A ring round each airship propeller keeps people away from the blade tips. Four of these parts, 90° apart, hold the ring from a plate behind the propeller.

Datum: the propeller's axis and the plate's middle plane, forward positive.
- Plate: aluminium, 8 mm thick, with an open slot 20.2 mm wide from 55 mm to 90 mm out.
- Ring: aluminium tube of 16 mm, on a radius of 560 mm, centred 199 mm forward.
- Propeller: sweeps a radius of 500 mm in the ring's plane. Keep at least 40 mm away.
- Load: a 50 N push on the ring from any side, taken by one strut alone.
- Wind, rain and engine vibration.
- 32 a year.

One bent tube reaches from plate to ring without a joint on the way. I use 20 by 1.5 mm in 6061-T4, which bends more readily than the hard temper, with one right-angle bend of 60 mm radius, three times the diameter.

A 50 N push along the axis acts 470 mm beyond the plate: 50 × 470 / 375 mm³ = 63 MPa. The same push sideways, along the ring, bends the tube as much and also twists it: 50 × 199 / 750 mm³ = 13 MPa, which makes 67 MPa together. Beside the weld 6061-T4 yields at about 95 MPa, so the tube holds. The tube fills the plate's slot for 35 mm, so it can be welded along both sides. Its forward leg runs at 560 mm radius and passes the blade tips with 50 mm to spare.

A round end would meet the ring's round tube at a point. So the last 10 mm are pressed flat, to about 31 by 3 mm, and lie along the ring. That gives a straight fillet weld on each side and needs no coping. So sharp a fold would crack T4 along both edges, so the last 40 mm are annealed before pressing. Annealed, the tube yields at about 55 MPa, and a 50 N push toward the axis bends the flat with 50 × 18 / 46 mm³ = 20 MPa. The strut is painted with the welded guard.

Rainwater gets into the lower struts: it runs in at the inner end, which stays open on both faces of the plate, and the outer end is pressed shut. With no way out, about 145 ml would gather in each, and frost could split the tube. So the strut has a 5 mm drain hole on its outer side, just forward of the bend. On a lower strut that side faces 45° down, and less than 1 ml stays below the hole. On an upper strut, rain that enters by the hole runs out at the inner end. A 50 N push toward the axis bends the tube there with 50 × 134 / 375 mm³ = 18 MPa, and the hole's edge sees about three times that, 54 MPa, which the tube bears.

The model, in build123d:

```python
"""Guard strut."""

import math
from functools import cache
from build123d import *

PROP_Y = 122
GUARD_R = 560
GUARD_D = 16
STRUT_D, STRUT_WALL, STRUT_BEND_R, STRUT_START, STRUT_FLAT, GUARD_PLATE_T = 20, 1.5, 60, 55, 10, 8
CASE_END = 55
COVER_T = 18
STRUT_DRAIN_D = 5


def point(frame, x=0, y=0, z=0):
    return (frame * Pos(x, y, z)).position


def bent_tube(path, d, wall, radius):
    with BuildPart() as tube:
        with BuildLine() as line:
            FilletPolyline(*path, radius=radius)
        with BuildSketch(Plane(path[0], z_dir=Vector(path[1]) - Vector(path[0]))):
            Circle(d / 2)
            Circle(d / 2 - wall, mode=Mode.SUBTRACT)
        sweep(path=line.wire())
    return tube.part


COVER_FACE = CASE_END + COVER_T
GUARD_Y = -COVER_FACE - GUARD_PLATE_T / 2
STRUT_PATH = [(STRUT_START, 0, 0), (GUARD_R, 0, 0), (GUARD_R, 0, PROP_Y - GUARD_Y - GUARD_D / 2)]


@cache
def make_guard_strut():
    """Its end is pressed flat, and lies along the ring for a fillet weld on each side."""
    tip, run_out = Pos(STRUT_PATH[-1]), 1.2 * STRUT_D
    flat_end = (math.pi * (STRUT_D - STRUT_WALL) / 2 + STRUT_WALL, 2 * STRUT_WALL)
    with BuildPart() as strut:
        add(bent_tube([*STRUT_PATH[:-1], point(tip, z=-STRUT_FLAT - run_out)], STRUT_D, STRUT_WALL, STRUT_BEND_R))
        for wall, mode in ((0, Mode.ADD), (STRUT_WALL, Mode.SUBTRACT)):
            with BuildSketch(tip * Pos(0, 0, -STRUT_FLAT - run_out)):
                Circle(STRUT_D / 2 - wall)
            with BuildSketch(tip * Pos(0, 0, -STRUT_FLAT)):
                Rectangle(*[max(0.1, size - 2 * wall) for size in flat_end], rotation=90)
            loft(mode=mode)
        with BuildSketch(tip):
            Rectangle(*flat_end, rotation=90)
        extrude(amount=-STRUT_FLAT)
        with Locations(Pos(GUARD_R, 0, STRUT_BEND_R + STRUT_DRAIN_D) * Rot(0, 90, 0)):  # drains rainwater through the outer wall
            Cylinder(STRUT_DRAIN_D / 2, STRUT_D, align=(Align.CENTER, Align.CENTER, Align.MIN), mode=Mode.SUBTRACT)
    return strut.part


result = make_guard_strut()
```
